An actuator's electronics need a removable, watertight lid on a rear band 84 mm across with a 69.2 mm bore. Eight M2.5 socket-head screws on a 77.6 mm circle, the first at 22.5°, pass through the lid and clamp the whole can; nothing may stand out behind it. Taking the joint face as datum, connectors and leads inside reach 1.6 mm rearward. At 0° a cable gland's 11 mm hexagon, centred 5.25 mm ahead of the face and seated 41.4 mm from the axis, may overhang the joint by 1.1 mm. It must survive immersion to 1 m, and 1,500 are made a year.

The screw heads decide the thickness. A 2.5 mm head sunk 2.7 mm deep needs metal under it, and a 5 mm cover leaves 2.3 mm. I turn it from 6061-T6 bar, drill it, mill one flat at its edge and anodise it.

Inside the screw ring it is hollowed to a 1.2 mm wall. At 1 m depth the water presses with 0.01 MPa, which bends a 66.8 mm disc of that thickness to less than 10 MPa. The hollow is 3.8 mm deep and clears the connectors by 2.2 mm.

A 1 mm high spigot, 69.15 mm across, centres the cover. The O-ring groove lies in the joint face, 1.5 mm wide and 0.78 deep, so a 1 mm cord is squeezed by 22%. It ends 0.7 mm inside the screw holes, so the screws need no sealing of their own. A flat 1.5 mm high and 0.8 mm deep at the edge clears the gland's hexagon.

CAD program (CadQuery, mm):

```python
"""Rear cover."""

import cadquery as cq

BODY_R = 42
COVER_L = 5
COVER_SEAM = 0.4
LEAD_IN = 0.3
SLIP = 0.025  # off the radius of a spigot that is pushed in by hand
CLEAR = {2: 2.2, 2.5: 2.7, 3: 3.4}
REAR_SCREWS = 8
REAR_R = 38.8
REAR_FIRST = 22.5
REAR_M = 2.5
BAND_BORE_R = 34.6
ORING_BORE, ORING_CORD, ORING_GLAND, ORING_GROOVE_W = 71, 1, 0.78, 1.5
HEX_ROOM_W = 1.5
HEX_ROOM_DEPTH = 0.8
COVER_WALL, COVER_SPIGOT_L, COVER_RECESS_R = 1.2, 1, 33.4
REAR_HEAD_D, REAR_HEAD_DEPTH = 4.8, 2.7


def hexagon_room(z):
    """A flat beside the band, for the corners of the gland's hexagon"""
    return (
        cq.Workplane("XY")
        .box(2 * HEX_ROOM_DEPTH, BODY_R, HEX_ROOM_W, centered=(False, True, False))
        .translate((BODY_R - HEX_ROOM_DEPTH, 0, z))
    )


plate = (
    cq.Workplane("XY")
    .circle(BODY_R)
    .extrude(COVER_L)
    .faces("<Z").edges().chamfer(COVER_SEAM)
    .faces(">Z").edges().chamfer(LEAD_IN)
)
spigot = (
    cq.Workplane("XY", origin=(0, 0, -COVER_SPIGOT_L))
    .circle(BAND_BORE_R - SLIP)
    .extrude(COVER_SPIGOT_L)
    .faces("<Z").edges().chamfer(LEAD_IN)
)
recess = (
    cq.Workplane("XY", origin=(0, 0, -COVER_SPIGOT_L))
    .circle(COVER_RECESS_R)
    .extrude(COVER_SPIGOT_L + COVER_L - COVER_WALL)
    .faces(">Z").edges().fillet(1)
)

middle = (ORING_BORE + ORING_CORD) / 2
groove = (
    cq.Workplane("XY")
    .circle(middle + ORING_GROOVE_W / 2)
    .circle(middle - ORING_GROOVE_W / 2)
    .extrude(ORING_GLAND)
)

cover = (
    plate.union(spigot)
    .cut(recess)
    .cut(groove)
    .copyWorkplane(cq.Workplane("XY", origin=(0, 0, COVER_L)))
    .polarArray(REAR_R, REAR_FIRST, 360, REAR_SCREWS)
    .cboreHole(CLEAR[REAR_M], REAR_HEAD_D, REAR_HEAD_DEPTH)
    .cut(hexagon_room(0))
)

result = cover
```
